On each side of a mobile robot a 12 mm steel rocker, with a drive wheel 225 mm behind its pivot, swings between −2° and +2.5°. The part wanted holds the rocker's fixed 16 mm pivot pin at both ends and hangs under a steel pad on the chassis.

Take the pin's axis as datum. The pad's underside is 34 mm above it and offers a flat 52 mm long, reaching 48 mm inboard and 42 mm outboard of the rocker's middle. The floor plate is 40 mm below. Round the pin turns a sleeve, 28 mm in diameter and 44 mm long, which should have 0.1 to 0.3 mm of end play; the rocker itself is 44 mm high there. The worst load is 2 kN upward. The wheel's toe must return after the drive has been taken off. Two per robot, 200 a year.

Two separate cheeks would have to be lined up at every assembly. I make a clevis in one piece instead, from 50 mm square 6061-T6 bar cut 76.2 mm long. The 16 mm bore is reamed right through while the block is still solid, and only then is the gap milled, so both cheeks stay in line.

The gap is 44.2 mm, which gives the sleeve 0.2 mm of end play. Each cheek is 16 mm thick. At 2 kN the pin presses with 2,000/(2 × 16 × 16) = 4 MPa. The web above the gap is 8 mm thick and leaves 4 mm over the rocker.

The load pushes the block against the pad, so four M6 threads over the cheeks only have to hold it there. Two reamed 6 mm dowel holes, set diagonally 44 mm apart, fix the toe: 0.05 mm of play in the pad turns the block by less than 0.1°.

CAD program (CadQuery, mm):

```python
"""Pivot block. Both cheeks are reamed in one pass, and the gap between them sets the sleeve's end play."""

import cadquery as cq

PIVOT_D = 16
SLEEVE_L = 44
END_PLAY = 0.2
BLOCK_BAR, BLOCK_H, BLOCK_T, BLOCK_WEB, BLOCK_SCREW, BLOCK_PIN = 50, 34, 16, 8, 16, 15  # the pivot block is a clevis in one piece
PITCH = {2.5: 0.45, 3: 0.5, 4: 0.7, 5: 0.8, 6: 1, 8: 1.25, 10: 1.5, 12: 1, 16: 1.5}


def corners(x, y):
    return [(a * x, b * y) for a in (-1, 1) for b in (-1, 1)]


def tapped(body, m, points, depth):
    """Blind tapped holes down from the top, with that depth of thread; threads are plain, at the major diameter."""
    top = body.copyWorkplane(cq.Workplane("XY", origin=(0, 0, BLOCK_H)))
    return top.pushPoints(points).cboreHole(m - PITCH[m], m, depth, depth + 2 * PITCH[m])


BLOCK_GAP = SLEEVE_L + END_PLAY
BLOCK_BOLTS, BLOCK_PINS = corners((BLOCK_GAP + BLOCK_T) / 2, BLOCK_SCREW), [(s * BLOCK_PIN, s * BLOCK_SCREW) for s in (-1, 1)]
PIN_GRIP = BLOCK_GAP + 2 * BLOCK_T

block = (
    cq.Workplane("XY", origin=(0, 0, BLOCK_H - BLOCK_BAR))
    .box(PIN_GRIP, BLOCK_BAR, BLOCK_BAR, centered=(True, True, False))
)
gap = (
    cq.Workplane("XY", origin=(0, 0, -BLOCK_BAR))
    .box(BLOCK_GAP, 2 * BLOCK_BAR, BLOCK_BAR + BLOCK_H - BLOCK_WEB, centered=(True, True, False))
)
bore = cq.Workplane("YZ").circle(PIVOT_D / 2).extrude(PIN_GRIP / 2, both=True)
dowels = (
    cq.Workplane("XY", origin=(0, 0, BLOCK_H - BLOCK_WEB))
    .pushPoints(BLOCK_PINS)
    .circle(6 / 2)
    .extrude(BLOCK_WEB)
)

result = tapped(block.cut(gap).cut(bore).cut(dowels), 6, BLOCK_BOLTS, 14)
```
